A linear motor stage needs a fixed roof that keeps dropped screws out while the carriage runs beneath it. Heights count from the roof's seats. The seats are two end plates with 893 mm clear between them; each takes four M3 screws, at x ±453.5 and ±464.5 from mid-length and y ±16, and end stops stand 938.6 mm apart. The carriage's deck passes 2.5 mm below seat level. It has two grooves 11 mm wide and 3.5 mm deep, centred at y ±16. Its uprights run at y ±33, and the customer's table passes 7 mm above seat level. A 25 N push at mid-span must not reach the carriage. The yearly need is 500.

Stiffness over 893 mm decides the section. A flat strip of 60 × 3.5 mm has a second moment of area of 214 mm⁴ and, even with clamped ends, would bend about 6 mm under 25 N. The carriage's grooves leave room for two ribs of 8 × 4 mm, which raise it to about 990 mm⁴. The push then gives 1.3 mm and the weight 0.2 mm, of the 2.0 mm under the ribs.

A ribbed strip of constant section is an extrusion; 6063-T6 gives clean edges and anodises well. The ribs are milled off beyond x ±446, so the ends lie flat on their seats. Two rows of countersunk screws 11 mm apart at each end clamp the strip, which the deflection figures rely on. The width leaves 3 mm to each upright. A fine line along the top runs through the screws on each side.

The model, in CadQuery:

```python
"""Cover."""

import cadquery as cq

BASE_L = 910
LINE_W, LINE_DEPTH = 0.8, 0.4
EDGE = 0.5
HEAD_REACH = 8.5
COVER_L = 938
COVER_W = 60
COVER_T = 3.5
COVER_R = 1.5
COVER_SINK = 6.72
COVER_SCREW_X, COVER_SCREW_Y = (453.5, 464.5), 16
COVER_RIB, COVER_RIB_L = (8, 4), BASE_L - 2 * (HEAD_REACH + EDGE)  # with a rib under each line it sags 0.2 mm, and bears 30 N at mid-span clear of the deck
SIDES = (-1, 1)
CLEAR = {3: 3.4, 4: 4.5}
COVER_HOLES = [(e * x, s * COVER_SCREW_Y) for e in SIDES for x in COVER_SCREW_X for s in SIDES]


def cover_section():
    """The cover's outline as (y, z), with a fine line along each row of screws and a rib under it."""
    inner, outer = (COVER_SCREW_Y + s * COVER_RIB[0] / 2 for s in SIDES)
    half = [(inner, 0), (inner, -COVER_RIB[1]), (outer, -COVER_RIB[1]), (outer, 0),
            (COVER_W / 2, 0), (COVER_W / 2, COVER_T), (COVER_SCREW_Y + LINE_W / 2, COVER_T),
            (COVER_SCREW_Y, COVER_T - LINE_DEPTH / 2), (COVER_SCREW_Y - LINE_W / 2, COVER_T)]
    return half + [(-y, z) for y, z in reversed(half)]


rib_ends = (
    cq.Workplane("XY", origin=(0, 0, -COVER_RIB[1]))
    .pushPoints([(e * COVER_L / 2, 0) for e in SIDES])
    .box(COVER_L - COVER_RIB_L, COVER_W, COVER_RIB[1], centered=(True, True, False))
)

cover = (
    cq.Workplane("YZ", origin=(-COVER_L / 2, 0, 0))
    .polyline(cover_section())
    .close()
    .extrude(COVER_L)
    .edges("|X").edges(">Y or <Y").edges(">Z")
    .fillet(COVER_R)
    .edges("|X").filter(lambda e: e.Center().z < EDGE)
    .fillet(EDGE)
    .cut(rib_ends)
    .copyWorkplane(cq.Workplane("XY", origin=(0, 0, COVER_T)))
    .pushPoints(COVER_HOLES)
    .cskHole(CLEAR[3], COVER_SINK, 90)
)

result = cover
```
